A robot's forearm needs a straight hollow link between the corner piece at its elbow and its first wrist joint. Measure z along it from the elbow-side corner's centre.

1. Both neighbours have sockets of Ø80 H7, 15 mm deep, narrowing to Ø78 from 9.3 mm in. Their lips end at z = 87 (socket toward −z) and z = 287 (toward +z).
2. Radial M4 screws pass the lips 6 mm in: 16 at the elbow end, the first at 11.25°, and eight at the wrist end, the first at 22.5°. Angles count from a 3.1 mm key slot at +x in each lip.
3. The neighbours are Ø90 outside. Their lips are Ø87 over the last 12 mm, where a silicone band covers the screws and fills up to Ø90. The joint lines should look continuous.
4. A 7 mm cable lead runs through.
5. Peak moment: 204 N m at the elbow end, 90 N m at the wrist end.
6. Splash and dust, IP54.
7. Quantity: 100 a year.

Straight, round and only 230 mm long, this link needs no pattern. I turn it from thick-walled 6061-T6 tube with a bore of 66.675 mm, a stock inch size, and leave the bore as drawn. It gives the lead ample room.

The wall at the spigots is then 6.6 mm, which takes an M4 thread right through. At the elbow end the 16 holes remove about 28% of the ring, and 204 N m still gives only about 11 MPa. The most loaded screw there carries 2 × 204 / (16 × 0.04) = 640 N.

Between the ends the tube is Ø80, to save weight. An 8 mm collar of Ø90 at each end meets the neighbour flush, with a 0.5 mm gap at its lip, and tapers into the tube with rounded corners.

The last 6 mm of each spigot are stepped down to Ø77.9 and grooved for an O-ring, so that it slides in without touching the screw holes. A 3 mm hole at each end takes the key pin.

The O-rings alone don't keep water out: the 24 screw threads and the two pin holes go through the wall before it reaches them. So the screws are set in thread-locking compound, which also seals their threads, and the key pins are pressed in.

The part in CadQuery (millimetres):

```python
"""Forearm tube."""

import cadquery as cq

FOREARM = 345
GAP = 0.5  # between two links at a band
SPIGOT_PLAY = 0.04
LOOSE_PLAY = 0.1
PIN_TIGHT = 0.02
LEAD_IN = 0.5
SOCKET_PAST_BAND = 3
TIP = 6
TIP_STEP = 1
KEY_PIN = 3
KEY_AT = 3
GROOVE_WIDTH = 2
GROOVE_DEPTH = 1.15
GROOVE_AT = 1.5
# housing and band of the small module
RADIUS = 45
BRANCH = 46  # from the joint's axis to the branch's band
BAND = 12
SOCKET = 80
SCREW = 4
FOOT_SCREWS, WRIST_SCREWS = 16, 8  # the forearm's root has the wrist's socket but the elbow's moment, so it takes the elbow's number of screws
DEPTH = BAND + SOCKET_PAST_BAND
SPIGOT_R = (SOCKET - SPIGOT_PLAY) / 2
TIP_R = (SOCKET - 2 * TIP_STEP - LOOSE_PLAY) / 2
FORE_TUBE, FORE_BORE = 80, 66.675
FORE_COLLAR, FORE_TAPER = 8, 5
ROOT_BRANCH = 75


def grooved(r, tip, way):
    """Corners of a round's end with its O-ring groove, from the tip on; the tip points along way."""
    near, far = tip - way * GROOVE_AT, tip - way * (GROOVE_AT + GROOVE_WIDTH)
    return [(r - LEAD_IN, tip), (r, tip - way * LEAD_IN), (r, near), (r - GROOVE_DEPTH, near), (r - GROOVE_DEPTH, far), (r, far)]


def spigot(lip_z, way):
    """A spigot in the socket whose lip ends at lip_z."""
    ledge = lip_z + way * (DEPTH - TIP)
    return [*grooved(TIP_R, lip_z + way * DEPTH, way), (TIP_R, ledge), (SPIGOT_R - 0.3, ledge), (SPIGOT_R, ledge - way * 0.3)]


def radial_hole(d, depth, z):
    """A hole's tool, from the socket's wall inward along x."""
    return cq.Workplane("YZ", origin=(SOCKET / 2, 0, z)).circle(d / 2).extrude(-depth)


near, far = ROOT_BRANCH + BAND, FOREARM - BRANCH - BAND
a, b = near + GAP + FORE_COLLAR, far - GAP - FORE_COLLAR
bore_r, tube_r = FORE_BORE / 2, FORE_TUBE / 2

tube = (
    cq.Workplane("XZ")
    .polyline([
        (bore_r, near - DEPTH + LEAD_IN),
        (bore_r + LEAD_IN, near - DEPTH),
        *spigot(near, -1),
        (SPIGOT_R, near + GAP),
        (RADIUS, near + GAP),
        (RADIUS, a),
        (tube_r, a + FORE_TAPER + 1),
        (tube_r, b - FORE_TAPER - 1),
        (RADIUS, b),
        (RADIUS, far - GAP),
        (SPIGOT_R, far - GAP),
        *spigot(far, 1)[::-1],
        (bore_r + LEAD_IN, far + DEPTH),
        (bore_r, far + DEPTH - LEAD_IN),
    ])
    .close()
    .revolve(360, (0, 0, 0), (0, 1, 0))
)

# both ends of the two tapers
tube = (
    tube.edges("%CIRCLE")
    .edges(cq.selectors.BoxSelector((-1, -1, a - 1), (1, 1, b + 1)))
    .fillet(5)
)

# threads for the radial screws, through the wall, and the key pins' holes
wall = (SOCKET - FORE_BORE) / 2
for lip_z, way, count in ((near, -1, FOOT_SCREWS), (far, 1, WRIST_SCREWS)):
    screw = radial_hole(SCREW, wall + 1, lip_z + way * BAND / 2)
    for k in range(count):
        tube = tube.cut(screw.rotate((0, 0, 0), (0, 0, 1), (k + 0.5) * 360 / count))
    tube = tube.cut(radial_hole(KEY_PIN - PIN_TIGHT, wall + 0.5, lip_z + way * KEY_AT))

result = tube
```
